We need the fixed half of a capsule's closing joint. It sits on a ceramic ring and receives a lid after heat-sensitive silicon and rubber have been put inside, so closing must not warm them. The joint has to be gas-tight for life, and the lid must find its own centre.

Heights are from the capsule's bottom face. The ceramic's top is at 16 mm, 38 mm inside and 43 mm outside, and this part is brazed to it. Ribs on the ceramic reach 49 mm across lower down, and a 2.8 mm tube leaves it sideways at 13.2 mm. The lid is 0.6 mm copper. The underside of its rim is at 17.8 mm, flat from 47.5 to 50.9 mm across, and then turns down at 35° to an edge of 52.4 mm. Those are its sizes on the closed capsule; it arrives flat to 50.5 mm, with an edge of 52.0 mm.

Stay inside a 60 mm circle. The capsule sees −50 to 125 °C. Make 20,000 a year.

Closing without heat points to a cold pressure weld: two clean copper rims squeezed until the metal flows together. The flange is therefore 0.6 mm oxygen-free copper like the lid, blanked, dished, pierced and nickel plated.

The weld circle is 50 mm. That lies on the lid's flat and just outside the 49 mm ribs, so a die can press from straight below without touching the ceramic. It must be split, to close round the tube 2.6 mm below the rim. The dies leave 0.3 mm of the original 1.2 mm, a 75 % reduction, under a nose 0.4 mm wide with 15° flanks. The rim keeps its full thickness until then.

The model shows the flange after the weld, groove included. The groove displaces 0.23 mm² of section, which is 0.4 mm of 0.6 mm sheet; half of that goes outwards and moves everything outside the weld by 0.2 mm. The press tool therefore makes no groove, and sets the middle line's corners at the ridge's outer bend, the trough and the lip to 50.7, 52.8 and 54.6 mm across, where the model has 51.1, 53.2 and 55 mm.

The inner land has a 38.4 mm hole and gives 2.3 mm of braze width on the ceramic. A dish then lifts the rim to 17.8 mm. Outside the weld the sheet falls away at 35°, forming a ridge that the lid's turned-down edge centres on. It continues into a trough and a lip 55 mm across.

The model, in OpenSCAD:

```openscad
// Weld flange, as the closing weld leaves it; it is pressed without the groove and 0.4 mm smaller across outside it.

$fn = 240;

RIM_D = 55;
BORE_D = 38;
CERAMIC_TOP = 16;
RIM_T = 0.6;
BEND_R = 0.9;
BEND_STEPS = 16;
FLANGE_HOLE_D = BORE_D + 0.4;
DISH_DS = [45.2, 47.4];
// the lid's skirt centres it on the ridge inside the flange's trough
SKIRT_D = 51.1;
TROUGH_D = 53.2;
SKIRT_ANGLE = 35;
WELD_Z = 17.8;
WELD_D = 50;
WELD_W = 0.4;
WELD_FLANK = 15;
WELD_WEB = 0.3;  // what is left of both sheets

function heading(a, b) = atan2(b.y - a.y, b.x - a.x);
function normal(angle) = [-sin(angle), cos(angle)];

// The arc at corner b, on the line that runs `side` to the left of the middle line.
function bend(a, b, c, side, radius) =
    let (
        start = heading(a, b),
        turn = heading(b, c) - start,
        r = sign(turn) * radius,
        centre = b - radius * tan(abs(turn) / 2) * [cos(start), sin(start)] + r * normal(start)
    )
    [for (i = [0 : BEND_STEPS]) centre - (r - side) * normal(start + turn * i / BEND_STEPS)];

function sheet_side(middle, side, radius) =
    let (n = len(middle))
    concat(
        [middle[0] + side * normal(heading(middle[0], middle[1]))],
        [for (i = [1 : n - 2]) each bend(middle[i - 1], middle[i], middle[i + 1], side, radius)],
        [middle[n - 1] + side * normal(heading(middle[n - 2], middle[n - 1]))]
    );

// The section of a ring of sheet, from the corners [radius, height] of its middle line;
// it is trimmed upright at the last one.
module pressing(middle, thickness = RIM_T, radius = BEND_R) {
    last = len(middle) - 1;
    edge = middle[last];
    along = heading(middle[last - 1], edge);
    line = [for (i = [0 : last]) i < last ? middle[i] : edge + [cos(along), sin(along)]];
    upper = sheet_side(line, thickness / 2, radius);
    lower = sheet_side(line, -thickness / 2, radius);

    intersection() {
        polygon(concat(upper, [for (i = [len(lower) - 1 : -1 : 0]) lower[i]]));
        square([edge.x, 2 * WELD_Z]);
    }
}

// The land on the insulator, a dish, the weld ridge, the trough and its lip.
land = CERAMIC_TOP + RIM_T / 2;
rim = WELD_Z - RIM_T / 2;
slope = tan(SKIRT_ANGLE);
trough = rim - slope * (TROUGH_D - SKIRT_D) / 2;
middle = [
    [FLANGE_HOLE_D / 2, land],
    [DISH_DS[0] / 2, land],
    [DISH_DS[1] / 2, rim],
    [SKIRT_D / 2, rim],
    [TROUGH_D / 2, trough],
    [RIM_D / 2, trough + slope * (RIM_D - TROUGH_D) / 2]
];

inner = (WELD_D - WELD_W) / 2;
outer = (WELD_D + WELD_W) / 2;
nose = WELD_Z - WELD_WEB / 2;
flank = RIM_T * tan(WELD_FLANK);

// The groove under the weld ridge.
module die() {
    polygon([
        [inner, nose],
        [outer, nose],
        [outer + flank, nose - RIM_T],
        [inner - flank, nose - RIM_T]
    ]);
}

rotate_extrude()
    difference() {
        pressing(middle);
        die();
    }
```
